Inside a robot's forearm, the innermost of three concentric shafts drives the tool's rotation. It carries up to 75 N m in both directions, at up to 2,400 rpm.

Everything is measured from its rear end. A gear wheel with a Ø20 bore sits on the first 27.8 mm, and its hub has a Ø6 cross hole at 6.5 mm. A 1 mm shim ring between it and the first bearing leaves 0.2 mm of end play. Three ball bearings of 20 mm bore follow, at 29–36, 125–129 and 834–838 mm, inside a tube with a 24 mm bore that ends at 838 mm. The last bearing is fitted from the front and must hold the shaft endways against the wheel.

At the front the shaft plugs blind into a hub with involute splines: module 1, 17 teeth, 25°, 16 mm inside the teeth. They run from 856 to 880 mm, and the socket's floor is at 886 mm.

All three bearings and the wheel have a 20 mm bore, so ground 20 mm bar serves as it comes. It is sawn a little over length and faced to 881 mm, and only its ends are worked.

At the rear a Ø6 cross hole takes the wheel's pin. At 838 mm a groove of Ø19.2 holds a snap ring in front of the last bearing, so the shaft is trapped between wheel and ring.

The splines fill the last 24 mm and stop 5 mm short of the socket's floor. They measure 19 mm over the teeth, so the bearing and the ring pass over them from the front. Behind them a Ø14.4 neck, 12 mm long, lets the hob run out. It is the weakest place: 16 × 75,000 / (π × 14.4³) = 128 MPa in shear, which is why the bar is 42CrMo4.

The longest free span is about 709 mm. Its whirling speed is near 4,800 rpm, twice the running speed.

The part in CadQuery (millimetres):

```python
"""Inner shaft."""

from math import acos, cos, degrees, pi, radians, sin, tan
import cadquery as cq

LEAD = 0.5  # lead-in chamfer


def polar(r, angle):
    return r * cos(radians(angle)), r * sin(radians(angle))


def spaced(count, first=0):
    return [first + k * 360 / count for k in range(count)]


def flank(teeth, backlash, module, angle=20, dedendum=1.25, addendum=1):
    """Radii and half angles of an involute tooth, from root to tip."""
    pitch = module * teeth / 2
    base, root, tip = pitch * cos(radians(angle)), pitch - dedendum * module, pitch + addendum * module
    involute = lambda r: tan(acos(base / r)) - acos(base / r)
    half = lambda r: (pi * module / 2 - backlash) / (2 * pitch) + involute(pitch) - involute(max(r, base))
    return [(r, degrees(half(r))) for r in (root + (tip - root) * k / 6 for k in range(7))]


def toothed(plane, teeth, points):
    """The outline of a wheel whose first tooth lies on +x."""
    wheel = plane
    for k, a in enumerate(spaced(teeth)):
        rise, fall = [polar(r, a - h) for r, h in points], [polar(r, a + h) for r, h in reversed(points)]
        wheel = wheel.lineTo(*rise[0]) if k else wheel.moveTo(*rise[0])
        wheel = (
            wheel.spline(rise[1:], includeCurrent=True)
            .lineTo(*fall[0])
            .spline(fall[1:], includeCurrent=True)
        )
    return wheel.close()


SPLINE_ANGLE, SPLINE_PLAY = 25, 0.06
SHAFT_TIP = 1  # height of the teeth from the pitch circle, in modules
SPLINE_MODULE, SPLINE_TEETH, SPLINE_LENGTH = 1, 17, 24


def spline_r(modules):
    """The radius so far outside the pitch circle."""
    return SPLINE_MODULE * (SPLINE_TEETH + 2 * modules) / 2


PIN_D = 6
WHEEL_6_PIN = 6.5
SHAFT_D = 20
GROOVE_D, GROOVE_WIDTH = 19.2, 1.3  # for the snap ring
INNER_LENGTH = 881
INNER_GROOVE = 838

r, tip = SHAFT_D / 2, spline_r(SHAFT_TIP)
shoulder = INNER_GROOVE + 4
teeth_start = INNER_LENGTH - SPLINE_LENGTH

# Corners (radius, z)
profile = [
    (0, 0),
    (r - LEAD, 0),
    (r, LEAD),
    (r, INNER_GROOVE),
    (GROOVE_D / 2, INNER_GROOVE),
    (GROOVE_D / 2, INNER_GROOVE + GROOVE_WIDTH),
    (r, INNER_GROOVE + GROOVE_WIDTH),
    (r, shoulder),
    (tip, shoulder),
    # The hob's run-out behind the shaft's teeth
    (tip, teeth_start - 12),
    (spline_r(-1.3), teeth_start - 12),
    (spline_r(-1.3), teeth_start),
    (tip, teeth_start),
    (tip, INNER_LENGTH - LEAD),
    (tip - LEAD, INNER_LENGTH),
    (0, INNER_LENGTH),
]
shaft = cq.Workplane("XZ").polyline(profile).close().revolve(360, (0, 0, 0), (0, 1, 0))

# cross pin
cross_hole = cq.Workplane("YZ").center(0, WHEEL_6_PIN).circle(PIN_D / 2).extrude(SHAFT_D, both=True)
shaft = shaft.cut(cross_hole)

# involute splines
gaps = toothed(
    cq.Workplane("XY", origin=(0, 0, teeth_start)).circle(spline_r(2)),
    SPLINE_TEETH,
    flank(SPLINE_TEETH, SPLINE_PLAY, SPLINE_MODULE, SPLINE_ANGLE, addendum=SHAFT_TIP + 0.1),
).extrude(SPLINE_LENGTH)
shaft = shaft.cut(gaps)

result = shaft
```
